A jack-o'-lantern drone needs its right eye: a dark, slanted shape that reads across a room and takes a printed white spot. It sits on the ABS cage. Looking at the face, x runs right from the nose's centre line and z up from the cage's joint, in mm.

The cage's crests have radius 90 at z = 0, then curve inward on a radius of 82 up to a lean of 25 degrees and 35 up to the crown at z = 53. Between two crests lies a crease rib, about 4 deeper, with two 1.7 holes running front to back at x/z 21.5/20 and 20.9/27. The wall there is 1.1.

Stay within x 7 to 48 and z 5 to 50, clear of nose, mouth and crown. In a crash the eye sees 70 g, about 0.5 N for a plate of under a gram. We need 100,000 a year.

Black ABS gives the dark shape without paint and cements to the ABS cage. I mould the eye as a curved plate 1 thick that follows the crests 0.05 outside them, so it looks like part of the pumpkin's skin and spans the crease.

The outline is a slanted four-cornered shape, 34 wide and 32 high, with corners rounded to 1 and the front edge to 0.3. The face is left smooth for printing.

Two cross-shaped pegs, 1.5 across, enter the 1.7 holes, with 0.1 at the ends of their arms and more between the arms for cement, and stand 0.6 proud inside. Two pegs also stop the eye from turning. Since the crease rib lies deeper than the plate, each peg has a seat, 2.6 across, that reaches back and bears on the rib. The plate therefore can't be pushed in when it is pressed home. Plate and pegs draw along one line, so the mould needs no slide.

Solid seats would spoil the smooth face: each would be 2.6 thick behind a plate of 1, where about 0.6 is the most that leaves no sink mark. Seats and pegs are therefore crosses with arms 0.6 thick. The seats' arms reach past the holes on all four sides, so they still bear on the rib, and the pegs' arms locate the eye as full rounds would.

CAD program (FreeCAD, mm):

```python
"""Right eye."""

import FreeCAD as App
import Part
from FreeCAD import Vector
from math import cos, radians, sin

CAGE_WALL = 1.1
LEAD_IN = 0.3
LOBES = 12
LOBE = 360 / LOBES
CREST_R, CREASE_R = 90, 86
CAGE_LEAN = 1  # of the wall where it leaves the split
UPPER_CREST = ((82, 25), (35, 90), (62, 121))  # tangent arcs: radius, and the lean at which each ends
UPPER_CREASE = ((78, 25), (31, 90), (104, 108))
LOWER_CREST = ((58, 35), (44, 80))
HUB_TOP = 44.5
FACE_T, FACE_GAP, FACE_EDGE = 1, 0.05, 0.3
PEG_D = 1.5
PEG_SEAT = 2.6
PEG_PROUD = 0.6
PEG_ARM = 0.6  # seats and pegs are crosses, so that the face doesn't sink over them
EYE, EYE_CORNER = ((10.3, 10.7), (43.3, 25), (36.3, 44.3), (9.4, 20.7)), 1
EYE_PEGS = ((21.5, 20), (20.9, 27))


def polar(r, bearing, z=0):
    return Vector(r * sin(radians(bearing)), -r * cos(radians(bearing)), z)


def frontal(corners, radius=0, y0=-100, y1=-55):
    """The outline (x, z), drawn through the front of the cage."""
    points = [Vector(x, y0, z) for x, z in corners]
    prism = Part.Face(Part.makePolygon(points + points[:1])).extrude(Vector(0, y1 - y0, 0))
    if radius:
        prism = prism.makeFillet(radius, [e for e in prism.Edges if e.BoundBox.YLength > 1])
    return prism


def meridian(start_r, arcs, steps, inset=0):
    """Evenly spaced points of a rib's line as (r, distance from the split), inset from the cage's outside."""
    lean = CAGE_LEAN
    r, z = start_r - inset * cos(radians(lean)), -inset * sin(radians(lean))
    pieces = []
    for radius, end in arcs:
        radius -= inset
        r, z = r - radius * cos(radians(lean)), z - radius * sin(radians(lean))
        pieces.append((r, z, radius, lean, radius * radians(end - lean)))
        r, z = r + radius * cos(radians(end)), z + radius * sin(radians(end))
        lean = end
    total = sum(piece[4] for piece in pieces)
    points = []
    for k in range(steps + 1):
        along = total * k / steps
        for centre_r, centre_z, radius, lean, length in pieces:
            if along <= length:
                break
            along -= length
        else:
            along = length  # the very end of the last arc
        angle = radians(lean) + along / radius
        points.append((centre_r + radius * cos(angle), centre_z + radius * sin(angle)))
    return points


def pumpkin(inset=0):
    """The lobed body above the split."""
    steps = 14
    crest = meridian(CREST_R, UPPER_CREST, steps, inset)
    crease = meridian(CREASE_R, UPPER_CREASE, steps, inset)
    rings = []
    for k in range(steps + 1):
        (high_r, high_z), (low_r, low_z) = crest[k], crease[k]
        if k in (0, steps):
            high_z = low_z = HUB_TOP - inset if k else 0
        rings.append(Part.Wire([Part.Arc(polar(low_r, LOBE * (n - 0.5), low_z),
                                         polar(high_r, LOBE * n, high_z),
                                         polar(low_r, LOBE * (n + 0.5), low_z)).toShape() for n in range(LOBES)]))
    return Part.makeLoft(rings, True, False, False, 8)


def envelope(proud):
    """The front half of the round body that lies so far outside the crests; the face plates follow it."""
    upper = meridian(CREST_R, UPPER_CREST[:2], 10, -proud)[1:]
    lower = meridian(CREST_R, LOWER_CREST, 10, -proud)[1:]
    points = [Vector(r, 0, -z) for r, z in reversed(lower)]
    points.append(Vector(CREST_R + proud, 0, 0))
    points += [Vector(r, 0, z) for r, z in upper]
    curve = Part.BSplineCurve()
    curve.interpolate(points)
    rest = Part.makePolygon([points[-1], Vector(0, 0, points[-1].z), Vector(0, 0, points[0].z), points[0]])
    profile = Part.Face(Part.Wire([curve.toShape()] + rest.Edges))
    return profile.revolve(Vector(0, 0, 0), Vector(0, 0, -1), 180)


def plate(prism, front, back, edge=0):
    """What the prism covers of the envelope's skin, between two distances from the crests, with its front edge rounded."""
    skin = prism.common(envelope(front)).cut(envelope(back))
    if edge:
        largest = sorted(skin.Faces, key=lambda f: f.Area)[-2:]
        front_face = min(largest, key=lambda f: f.CenterOfMass.y)
        skin = skin.makeFillet(edge, front_face.Edges)
    return skin


def between_arms(x, z):
    """The four corners that turn a round seat and peg into a cross."""
    offset = (PEG_SEAT + PEG_ARM) / 2
    return [Part.makeBox(PEG_SEAT, 45, PEG_SEAT,
                         Vector(x + i * offset - PEG_SEAT / 2, -100, z + j * offset - PEG_SEAT / 2))
            for i in (-1, 1) for j in (-1, 1)]


def pegs(places, root):
    """Pegs from inside a face plate through the cage's wall; their seats bear on the cage."""
    outside, hollow, limit = pumpkin(), pumpkin(CAGE_WALL), envelope(root)
    forward = Vector(0, -1, 0)
    studs = []
    for x, z in places:
        # turned by 45 degrees, the seams of the round faces fall between the arms
        seat = Part.makeCylinder(PEG_SEAT / 2, 30, Vector(x, -100, z), Vector(0, 1, 0))
        seat = seat.rotated(Vector(x, 0, z), forward, 45).cut(outside)

        sight = Part.makeLine(Vector(x, 0, z), Vector(x, -100, z))
        inside = min(v.Y for v in hollow.common(sight).Vertexes)
        tip = inside + PEG_PROUD
        peg = Part.makeCone(PEG_D / 2 - LEAD_IN, PEG_D / 2, LEAD_IN, Vector(x, tip, z), forward)
        peg = peg.fuse(Part.makeCylinder(PEG_D / 2, 15 - LEAD_IN, Vector(x, tip - LEAD_IN, z), forward))
        peg = peg.rotated(Vector(x, 0, z), forward, 45)

        stud = seat.fuse(peg)
        for corner in between_arms(x, z):
            stud = stud.cut(corner)
        studs.append(stud.common(limit))
    return studs


def make_right_eye():
    eye = plate(frontal(EYE, EYE_CORNER), FACE_GAP + FACE_T, FACE_GAP, FACE_EDGE)
    for stud in pegs(EYE_PEGS, FACE_T / 2):
        eye = eye.fuse(stud)
    return eye


result = make_right_eye()
Part.show(result)
```
